- Job: the flat frame of a small racing quadcopter; it carries everything else. 5,000 a year, and a low price matters more than the last gram.
- Datum: centre of the electronics; x sideways, y towards the tail.
- Motors: 14 mm across, at (±48.4, ±35.4). Each foot takes four M2 screws from below on a 9 mm circle, at 45° to the line of its wires. The wires run inward at 31.5° to x at the rear and 27.2° at the front. A 2.9 mm shaft clip turns just below each foot.
- Electronics: M2 on a 20 x 20 mm square.
- Tail posts: M2 at (±9, 20.5). Canopy feet: M2 at (±11.4, −26.2).
- Battery pad: 2.9 mm studs at (±8.7, −16.5) and (±4.4, 17).
- Battery strap, 15 x 0.7 mm, loops through at x = ±7. The battery lead leaves over the tail.
- Load: 40 N upward at any one motor. Frequent crashes.

The landing load and the price settle this plate. Woven carbon would be lighter but costs several times as much, so I take 4 mm phenolic laminate, drilled and routed from sheet.

The arms follow the wire directions and are 6.4 mm wide at the rear and 6.1 mm at the front. The worst section is on the rear arm, 28 mm from the motor, where the blend makes it 6.9 mm wide: 6 × 40 × 28 / (6.9 × 4²) = 61 MPa, against about 100 MPa for the laminate. A 3 mm plate would see 108 MPa. Large radii of 11 to 16 mm spread the stress at the roots.

Each motor stands on a 14.2 mm round pad with a horn that reaches about 13 mm from the motor's centre and takes knocks before the motor does. It does not guard the propeller, which reaches 31 mm. A 4 mm hole clears the turning clip. The strap slots are 17 x 2 mm. Two windows, 8 x 22 and 12 x 23 mm, save weight, and the tail ends in two small hooks.

The part in CadQuery (millimetres):

```python
"""Frame plate. Its underside is z = 0 and its top faces +z; BELLY and DECK are heights in the whole craft and set none here."""

import math
import cadquery as cq

SIDES = (1, -1)
M2_CLEAR = 2.2
WHEELBASE, DIAGONAL_ANGLE = 120.0, 36.2
MOTOR_X = WHEELBASE / 2 * math.cos(math.radians(DIAGONAL_ANGLE))
MOTOR_Y = WHEELBASE / 2 * math.sin(math.radians(DIAGONAL_ANGLE))
BELLY, EDGE_BREAK = 4.0, 0.25
PLATE_T = 4.0
DECK = BELLY + PLATE_T
ARM_ANGLE = {1: 31.5, -1: -27.2}  # rear and front arm, from +x
ARM_W = {1: 6.4, -1: 6.1}
ARM_ROOT = {1: (40.0, 33.0), -1: (39.0, 28.8)}  # from the motor to the root corners of the inner and the outer edge
ARM_ROOT_R = {1: (15.0, 16.0), -1: (13.0, 11.0)}
WAIST = (13.5, -2.0, 25.0)  # x, y and radius of a corner
TAIL = [(6.1, 26.9, 1.5), (6.1, 29.0, 1.5), (7.2, 30.1, 0.5), (7.2, 33.4, 0.4), (3.9, 30.9, 3.0), (3.9, 25.0, 1.5)]  # the hook beside the battery lead
NOSE = [(7.4, -43.2, 5.0), (11.8, -34.6, 16.0)]
PAD_R, PAD_BLEND = 7.1, 15.0
HORN_R, HORN_OFFSET, HORN_BLEND = 4.3, (4.8, 7.5), 1.5
MOTOR_PCD, CLIP_RELIEF = 9.0, 4.0  # 11xx motor foot: four M2 on a 9 mm circle
PLATE_WINDOWS, WINDOW_CORNER = [(2.0, 8.0, 22.0), (-28.0, 12.0, 23.0)], 2.0  # y, width, length
STRAP_SLOT_X, STRAP_SLOT_W, STRAP_SLOT_L = 7.0, 2.0, 17.0
STUDS = [(8.7, -16.5), (4.4, 17.0)]
STUD_D = 3.0
ROTORS = {  # side (x), end (y), angle of the propeller's screws
    "rear left": (1, 1, 76.0), "rear right": (-1, 1, 104.0), "front left": (1, -1, -70.5), "front right": (-1, -1, 250.5)}
STACK = 20.0  # 20 x 20 M2 flight stack
FOOT_SCREW_AT = (11.4, -26.2)
POST_X = 9.0
POST_Y = 20.5


def along(angle, length, across=0.0):
    """The point that lies length along the direction angle and across to its left."""
    c, s = math.cos(math.radians(angle)), math.sin(math.radians(angle))
    return cq.Vector(length * c - across * s, length * s + across * c)


def rounded(corners):
    """The start and end of the arc at each inner corner of an open line through corners (x, y, radius)."""
    arcs = []
    points = [cq.Vector(x, y) for x, y, _ in corners]
    for k in range(1, len(points) - 1):
        point, radius = points[k], corners[k][2]
        back, on = (points[k - 1] - point).normalized(), (points[k + 1] - point).normalized()
        reach = radius / math.tan(back.getAngle(on) / 2)
        arcs.append([point + back * reach, point + on * reach])
    return arcs


def paired(x, y):
    return [(side * x, y) for side in SIDES]


def arm_direction(side, end):
    """The direction from a motor in along its arm."""
    return 180 + ARM_ANGLE[end] if side > 0 else -ARM_ANGLE[end]


def motor_place(name):
    side, end, _ = ROTORS[name]
    return cq.Location((side * MOTOR_X, end * MOTOR_Y, DECK), (0, 0, arm_direction(side, end)))


STACK_HOLES = [(x * STACK / 2, y * STACK / 2) for y in SIDES for x in SIDES]
FOOT_HOLES = [along(45 + 90 * k, MOTOR_PCD / 2) for k in range(4)]
MOTOR_HOLES = [(motor_place(name) * cq.Location(hole)).toTuple()[0][:2] for name in ROTORS for hole in FOOT_HOLES]
STUD_HOLES = [hole for stud in STUDS for hole in paired(*stud)]
POSTS = paired(POST_X, POST_Y)
PLATE_SCREW_HOLES = STACK_HOLES + POSTS + paired(*FOOT_SCREW_AT) + MOTOR_HOLES


def arm_corners(end):
    """The corners of an arm on the +x side, from its inner edge's root round the motor to its outer edge's root."""
    motor, half = cq.Vector(MOTOR_X, end * MOTOR_Y), end * ARM_W[end] / 2
    (inner, outer), (inner_r, outer_r) = ARM_ROOT[end], ARM_ROOT_R[end]
    corners = [(-inner, -half, inner_r), (0, -half, 0), (0, half, 0), (-outer, half, outer_r)]
    return [((motor + along(ARM_ANGLE[end], length, across)).toTuple()[:2] + (radius,)) for length, across, radius in corners]


def motor_end(end):
    """The ends of the tangent arcs round the pad and horn of a motor on the +x side, counterclockwise from arm edge to arm edge."""
    motor, half, angle = cq.Vector(MOTOR_X, end * MOTOR_Y), ARM_W[end] / 2, ARM_ANGLE[end]
    # pad to arm
    reach = math.sqrt((PAD_R + PAD_BLEND) ** 2 - (half + PAD_BLEND) ** 2)
    swing = math.degrees(math.asin((half + PAD_BLEND) / (PAD_R + PAD_BLEND)))
    # pad to horn
    horn = cq.Vector(HORN_OFFSET[0], end * HORN_OFFSET[1])
    heading = math.degrees(math.atan2(horn.y, horn.x))
    a, b, c = PAD_R + HORN_BLEND, horn.Length, HORN_R + HORN_BLEND
    spread = math.degrees(math.acos((a**2 + b**2 - c**2) / (2 * a * b)))
    first, last = along(heading - spread, a), along(heading + spread, a)
    points = [
        along(angle, -reach, -half),
        along(angle + 180 + swing, PAD_R),
        along(heading - spread, PAD_R),
        first + (horn - first) * (HORN_BLEND / c),
        last + (horn - last) * (HORN_BLEND / c),
        along(heading + spread, PAD_R),
        along(angle + 180 - swing, PAD_R),
        along(angle, -reach, half),
    ]
    return [motor + point for point in points]


def plate_outline():
    """The +x half of the outline, closed along x = 0."""
    front, rear = arm_corners(-1)[::-1], arm_corners(1)
    start, finish = (0, NOSE[0][1]), (0, TAIL[-1][1])
    runs = rounded([(*start, 0)] + NOSE + front[:2])
    runs += [motor_end(-1)]
    runs += rounded(front[2:] + [WAIST] + rear[:2])
    runs += [motor_end(1)]
    runs += rounded(rear[2:] + TAIL + [(*finish, 0)])
    outline = cq.Workplane("XY").moveTo(*start)
    for first, *others in runs:
        outline = outline.lineTo(first.x, first.y)
        for point in others:
            outline = outline.tangentArcPoint(point, relative=False)
    return outline.lineTo(*finish).close()


def plate_windows():
    return [
        cq.Sketch().rect(width, length).vertices().fillet(WINDOW_CORNER).reset().moved(cq.Location((0, y, 0)))
        for y, width, length in PLATE_WINDOWS
    ]


plate = (
    plate_outline()
    .extrude(PLATE_T)
    .mirror("YZ", union=True)
    .faces(">Z")
    .edges()
    .chamfer(EDGE_BREAK)
)
plate = (
    plate.faces(">Z")
    .workplane(origin=(0, 0, 0))
    .placeSketch(*plate_windows())
    .cutThruAll()
    .pushPoints(paired(STRAP_SLOT_X, 0))
    .slot2D(STRAP_SLOT_L, STRAP_SLOT_W, 90)
    .cutThruAll()
    .pushPoints(PLATE_SCREW_HOLES)
    .hole(M2_CLEAR)
    .pushPoints(STUD_HOLES)
    .hole(STUD_D)
    .pushPoints([(side * MOTOR_X, end * MOTOR_Y) for side, end, _ in ROTORS.values()])
    .hole(CLIP_RELIEF)
)

result = plate
```
